At the end of a robot's vacuum hand, two suction cups have to sit where the customer's part is clear. You have the plate that holds them.
Datum: the robot's tool axis, in the face where the plate meets the hand's frame, z toward the part. The frame ends in two bars along x, 64 mm long and 8 mm thick, at y ±26, with M4 threads 10 mm deep at (±24, ±26). One cup holder goes at (0, −72). The other, at (−54, 22), has a filter body 41 mm across that rests on the frame's side of the plate. Both have 10 mm of M8 thread. The cups' lips lie at z 38.
Parts weigh up to 0.4 kg and are moved at up to 3 g. Light weight helps. 1,500 a year.

The load is small, at most 0.4 × 9.81 × (3 + 1) = 16 N when a part is accelerated upward and its own weight adds 1 g, so the thread sets the thickness: 10 mm, to use all of the holders' M8. In 6061-T6 the plate is then far stiffer than it need be, and still light.

The outline is a taut line round what it has to hold. A lobe of 42 mm carries the 41 mm filter, an arm runs out to the other cup, and the middle covers the four frame screws. Between filter and arm I hollow the edge to a 20 mm radius. That saves weight and leaves no sharp inner corner.

The M4 heads are sunk 2 mm, so they stand 2 mm proud, far behind the cups' lips. An M4 × 16 screw then reaches 8 mm into the frame.

The laser cuts the outline, and the mill drills and taps the holes from one side. The plate is deburred and anodised.

The part in CadQuery (millimetres):

```python
"""Nozzle plate."""

import math
import cadquery as cq

CLEARANCE = {3: 3.4, 4: 4.5, 5: 5.5, 6: 6.6, 8: 9}
COUNTERBORE = {3: 6.5, 4: 8, 5: 10, 6: 11, 8: 20}


def grid(us, vs):
    return [(u, v) for u in us for v in vs]


NOZZLE_PLATE_T = 10
TOOL_SCREWS = grid((-24, 24), (-26, 26))
NOZZLE_AT = (0, -72)
FILTER_AT = (-54, 22)


def arcs(circles):
    """Start, middle and end of each arc of the line that runs taut round the circles."""
    normals = [math.atan2(b[1] - a[1], b[0] - a[0]) - math.acos(round((a[2] - b[2]) / math.dist(a[:2], b[:2]), 13)) for a, b in zip(circles, circles[1:] + circles[:1])]
    found = []
    for k, (u, v, r) in enumerate(circles):
        sweep = (normals[k] - normals[k - 1]) % math.tau - math.tau * (r < 0)
        found.append([(u + r * math.cos(normals[k - 1] + f * sweep), v + r * math.sin(normals[k - 1] + f * sweep)) for f in (0, 0.5, 1)])
    return found


def outline(circles):
    corners = arcs(circles)
    sketch = cq.Workplane("XY").moveTo(*corners[-1][2])
    for start, middle, end in corners:
        sketch = sketch.lineTo(*start).threePointArc(middle, end)
    return sketch.close()


NOZZLE_PLATE = [(NOZZLE_AT[0] - 10, NOZZLE_AT[1] - 4, 8), (NOZZLE_AT[0] + 22, NOZZLE_AT[1] - 4, 8), (27, 27, 5), (*FILTER_AT, 21), (-52, -22, -20), (-27, -33, 5)]

result = (
    outline(NOZZLE_PLATE)
    .extrude(NOZZLE_PLATE_T)
    .faces(">Z").workplane(origin=(0, 0, 0))
    .pushPoints(TOOL_SCREWS)
    .cboreHole(CLEARANCE[4], COUNTERBORE[4], 2)
    .faces(">Z").workplane(origin=(0, 0, 0))
    .pushPoints([NOZZLE_AT, FILTER_AT])
    .hole(8)
)
```
